Where a robot's wiring passes through a joint, a liner must keep a bundle of up to 8.4 mm off a hollow shaft that spins round it at up to 4,040 rpm. Measured from the gear head's seat, plus toward the output, the liner is held in a slow-turning hub with a 20.04 mm bore from z 20.5 to its end face at z 39, passes through the shaft's 22 mm bore from z 19 to -86.5, and must stand 3 mm out of a chain case whose lid ends at z -87.5, where a plastic bell mouth for a 20 mm tube is pushed on. It carries only the wires' sideways rub, in a dry place, and 400 are needed a year.

The hub and the bell mouth both want 20 mm outside, and that leaves 1 mm all round to the spinning shaft. A 1 mm wall gives the wires an 18 mm bore, of which the bundle fills (8.4 / 18)² = 22 %, so it can twist freely.

The tube runs from z 39 to -90.5, 129.5 mm in all, and is held only at the hub. With 0.04 mm of play over 18.5 mm of seat it could lean about 0.25 mm at the far end of the shaft, well inside the gap.

Drawn 6061-T6 tube comes in this size, but its outside can be about 0.1 mm over or under. At 20.1 mm it would not enter the hub, and at 19.9 mm it could lean about 0.9 mm, nearly the whole gap. So the liner is cut from 22 x 2 mm tube, which has the same bore, turned outside on a mandrel to 20 mm, +0 / -0.02 mm, then faced and chamfered. At the lower limit it could lean about 0.4 mm, still inside the gap. Both inner edges are broken by 0.4 mm to protect the wires, and the outer edge at the free end by 0.3 mm to start the bell mouth. There are no grooves or holes; retaining compound holds it in the hub.

The model, in OpenSCAD:

```openscad
// Pivot tube.

$fn = 96;

ENCODER_L = 8;
STATOR_Z = -9;

hub_face = 35;
spigot_h = 4;
outer = 20;  // cable tube: outside
inner = 18;  // cable tube: bore
stator_l = 32;

housing_end = STATOR_Z - stator_l - 4;
shield_end = housing_end - 6;

TUBE_GRIP = 3;
DRY_END = shield_end - ENCODER_L;
DRAIN_GAP = 6.5;
CASE_Z = DRY_END - DRAIN_GAP;
CASE_FLOOR = 6;
CASE_ROOM = 11;
LID_T = 5;
LID_Z = CASE_Z - CASE_FLOOR - CASE_ROOM;

end = LID_Z - LID_T - TUBE_GRIP;
top = hub_face + spigot_h;

bore_chamfer = 0.4;
end_chamfer = 0.3;

module tube() {
    rotate_extrude()
        polygon([
            [inner / 2, end + bore_chamfer],
            [inner / 2 + bore_chamfer, end],
            [outer / 2 - end_chamfer, end],
            [outer / 2, end + end_chamfer],
            [outer / 2, top],
            [inner / 2 + bore_chamfer, top],
            [inner / 2, top - bore_chamfer]
        ]);
}

tube();
```
